An RF matching box of 5.5 kg is fixed to a flat plate, in any position, by a flange along each of its two long sides, and this is the rear one. The box's wall is 328 mm long and has four M3 threads 13 mm above the plate, at -140.5, -57, 26.5 and 140.5 mm from its middle, positive to the left as one faces the wall from outside; the plate takes M5 screws, whose holes the customer drills by hand, and the flange may stand out up to 34 mm from the wall. It works in indoor air at 5 to 40 °C, and 300 are needed a year.

What is asked for is a foot that takes M5 screws beside the wall and forgives hand-drilled holes. An L of 1.5 mm 5052 aluminium does it, turret punched, folded once and conversion coated, with slots wide enough for holes that are out across the foot.

The load is small. Hung upside down, each of the two flanges carries 27 N, 11 mm out from its upright leg: 27 x 11 / (328 x 1.5²/6) = 2.4 MPa at the bend.

- **Foot:** 22 mm wide, with four slots of 14.5 x 8 mm at 88.5 mm pitch. Along the wall, an M5 screw can sit up to 4.75 mm either side of the middle of its slot. Across the foot it has 1.5 mm either way; a hand-drilled hole is easily 1 mm out, and a 6 mm slot would give only 0.5 mm. The screws need 15 mm washers, because a 10 mm one that sits 1.5 mm off the middle would miss one edge of the slot by 0.5 mm. The slots lie 12.5 mm from the wall, so a 15 mm washer clears the bend and stays on the foot wherever the screw sits. The front flange's designer is asked for the same slots and foot.
- **Upright leg:** 20 mm high, with four countersunk holes that match the wall's threads. The screw heads lie flush, out of the way of a driver on the M5 screws.

The model, in build123d:

```python
"""Rear angle."""

from build123d import *

LENGTH = 328
T, BEND_R = 1.5, 1.5
SETBACK = T + BEND_R
LIP_SCREW = 8.5
DIVIDER_X = 35  # face of a wall across the box; the third thread lies LIP_SCREW short of it
ROW_X = (-140.5, -57, DIVIDER_X - LIP_SCREW, 140.5)
ANGLE_SCREW_Z = 13
ANGLE_FOOT, ANGLE_H = 22, 20
SLOT_L, SLOT_W, SLOT_OUT = 14.5, 8, 12.5  # for M5 screws with 15 mm washers
SLOT_X = [88.5 * (k - 1.5) for k in range(4)]
SINK_D, SINK_HOLE = 6, 4
X, Y, Z = Vector(1, 0, 0), Vector(0, 1, 0), Vector(0, 0, 1)


def at(point, axis):
    """A place whose z lies along axis, and whose x points up if it can."""
    return Location(Plane(point, x_dir=X if abs(axis.Z) > 0.9 else Z, z_dir=axis))


ANGLE_SINKS = {s: [(Vector(x, s * T, ANGLE_SCREW_Z), s * Y) for x in ROW_X] for s in (-1, 1)}


def lip(corner, out, up, length, height, t=T, r=BEND_R):
    """A square bend and its leg; corner is the middle of the sharp outside edge."""
    with BuildPart() as bent:
        with BuildSketch(Plane(corner, x_dir=out, z_dir=out.cross(up))):
            with Locations((-r - t, r + t)):
                Circle(r + t)
                Circle(r, mode=Mode.SUBTRACT)
                Rectangle(r + t, r + t, align=(Align.MIN, Align.MAX), mode=Mode.INTERSECT)
            with Locations((0, r + t)):
                Rectangle(t, height - r - t, align=(Align.MAX, Align.MIN))
        extrude(amount=length / 2, both=True)
    return bent.part


def punches(holes, sinks=()):
    """What the round punches and the countersink take out of a sheet."""
    with BuildPart() as sink:
        Cone(SINK_HOLE / 2, SINK_D / 2, (SINK_D - SINK_HOLE) / 2, align=(Align.CENTER, Align.CENTER, Align.MAX))
        Cylinder(SINK_HOLE / 2, 2 * T)
    return [Solid.make_cylinder(d / 2, T, Plane(p, z_dir=-way)) for d, way, points in holes for p in points] + [at(*s) * sink.part for s in sinks]


s = 1

with BuildPart() as angle:
    with BuildSketch():
        with Locations((0, s * (ANGLE_FOOT + SETBACK) / 2)):
            Rectangle(LENGTH, ANGLE_FOOT - SETBACK)
        with Locations([(x, s * SLOT_OUT) for x in SLOT_X]):
            SlotOverall(SLOT_L, SLOT_W, mode=Mode.SUBTRACT)
    extrude(amount=T)
    add(lip((0, 0, 0), -s * Y, Z, LENGTH, ANGLE_H))
    add(punches([], ANGLE_SINKS[s]), mode=Mode.SUBTRACT)

result = angle.part
```
